Each oven door needs four of these pins: two as pivots and two as stops for its balance links. A pin crosses a steel rail 28 mm wide outside, through 6.2 mm holes in its 1.5 mm walls, and carries a 3 mm thick arm, or a pair of links, at mid-width. The worst load is 2.7 kN there, when someone leans on the open door; the pin must go in from one side, stay in place through years of swinging, and be quick to secure by hand.

Bending decides this pin. With 2.7 kN on 3 mm at the middle of a 26.5 mm span, the moment is about 17 Nm. A 6 mm pin has 21.2 mm³, so it sees some 800 MPa. Mild steel would bend, and the holes leave no room for a thicker pin. I take 42CrMo4, hardened to 44 HRC, which also resists wear; a phosphate coat protects it.

The pin is cold headed. Its head is 9 mm wide and 2 mm high, with a rounded edge, and cannot pull through the hole. The grip is 28.5 mm, half a millimetre more than the rail, so the walls are not pinched.

At the far end a groove, 5 mm in diameter and 0.75 mm wide, takes a standard DIN 6799 clip that is pushed on by hand. Another 2 mm of pin behind it backs up the clip.

CAD program (CadQuery, mm):

```python
"""Long pin."""

import cadquery as cq

RAIL_W = 28
PIN_D = 6
PIN_HEAD_D = 9
PIN_HEAD = 2
GROOVE_D = 5
GROOVE_W = 0.75
PIN_END = 2
LONG_GRIP = RAIL_W + 0.5

grip = LONG_GRIP

head = (
    cq.Workplane("XY")
    .circle(PIN_HEAD_D / 2)
    .extrude(PIN_HEAD)
    .faces(">Z")
    .edges()
    .fillet(0.4)
)
shank = cq.Workplane("XY").circle(PIN_D / 2).extrude(-(grip + GROOVE_W + PIN_END))

# groove for a DIN 6799 clip
groove = (
    cq.Workplane("XY", origin=(0, 0, -grip - GROOVE_W))
    .circle(PIN_HEAD_D / 2)
    .circle(GROOVE_D / 2)
    .extrude(GROOVE_W)
)

result = head.union(shank).cut(groove)
```
